Each front corner of a pallet truck rests on a sprung castor, and this shelf holds it to the frame. One design must serve left and right.

Measure x forward from the rear wall and y outward from the centreline. The castor's top plate sits 160 mm above the floor, centred at (295, 265), with four M8 screws from below on 56 x 80 mm (x by y). Its spring gives up to 1.25 kN; allow 3 kN for a knock. The wheel trails by 28 mm in any direction.

Electrical units stand on top, on M4 screws at (365, 188), (365, 256), (312, 219) and (312, 311). The right-hand truck side uses all four, the left only the first two.

Join it to the web at y = 175, which ends at x = 402, and to the skirt's slanted inner face from (404, 261) to (320, 361). The lift's arms swing up to x = 249 at this height. 400 a year.

A knock of 3 kN can act 90 + 28 = 118 mm from the web. Taken by the web alone, that is 354 N m on a joint 148 mm long. Plate of 10 mm gives 354,000 / (148 × 10² / 6) = 143 MPa, which mild steel bears, and the skirt carries part of it. The spring's normal 1.25 kN makes 60 MPa.

The shelf is a flat laser-cut plate with five edges. One lies along the web and one along the skirt's slant, for welding. The rear edge stops at x = 254, which leaves 5 mm to the lift's arms and 13 mm from the rear screws to the edge.

All holes are threaded through the plate: four M8 for the castor, with 1.25 diameters of thread, and four M4 for the units. Since they go right through and the plate has no bends, it can be turned over for the other side. The left shelf then has two spare M4 holes, which costs less than a second part.

The model, in build123d:

```python
"""Castor shelf. Both shelves have the holes of the units that stand on them."""

from math import cos, radians, sin
from build123d import *

SIDES = (-1, 1)  # right, left
SEAM_GAP = 2
NOSE_X = 445
NOSE_HALF = 222
CORNER = 40
SKIRT_T = 5
PLATE_T = 10
WEB_IN = 165
WEB_OUT = WEB_IN + PLATE_T
WEB_FRONT = 402
CASTOR_X = 295
CASTOR_Y = 265
CASTOR_HOLES = (56, 80)
CASTOR_SHELF_REAR = 254
NOSE_UNITS = {"Charge contactor": ((365, -222), (56, 40, 62)), "Charge fuse": ((312, -265), (80, 28, 30)), "Precharge relay": ((365, 222), (56, 40, 40))}  # on the castors' shelves
UNIT_EAR = 6
SUB = Mode.SUBTRACT


def outline(*corners):
    """A flat face through corners (u, v) or (u, v, radius)."""
    with BuildSketch() as face:
        Polygon(*[corner[:2] for corner in corners], align=None)
        for u, v, *radius in corners:
            if radius:
                fillet(face.vertices().sort_by_distance((u, v, 0))[0], radius[0])
    return face.sketch


def holes(d, *places):
    """Round holes in the sketch."""
    with Locations(*places):
        Circle(d / 2, mode=SUB)


def grid(pitch_u, pitch_v, u=0, v=0):
    return [(u + a * pitch_u / 2, v + b * pitch_v / 2) for a in SIDES for b in SIDES]


def facing(at, way, across=None):
    """A place with its z along way."""
    return Plane(at, x_dir=across, z_dir=way).location


def corner_place(along, z, side):
    """A place on the skirt's slanted corner, along from its front face, z outward."""
    turn = radians(CORNER)
    at = (SKIRT_FRONT - along * sin(turn), side * (NOSE_HALF + along * cos(turn)), z)
    return facing(at, (cos(turn), side * sin(turn), 0), (-side * sin(turn), cos(turn), 0))


SKIRT_FRONT = NOSE_X - SEAM_GAP

rear = CASTOR_SHELF_REAR
corner = [corner_place(along, 0, 1) * Pos(0, 0, -SKIRT_T) for along in (55, 185)]
with BuildPart() as plate:
    with BuildSketch():
        add(outline((rear, WEB_OUT), (WEB_FRONT, WEB_OUT), *[(p.position.X, p.position.Y) for p in corner], (rear, corner[1].position.Y)))
        holes(8, *grid(*CASTOR_HOLES, CASTOR_X, CASTOR_Y))
        holes(4, *sorted({(x, abs(y) + s * (size[0] / 2 + UNIT_EAR)) for (x, y), size in NOSE_UNITS.values() for s in SIDES}))
    extrude(amount=PLATE_T / 2, both=True)

result = plate.part
```
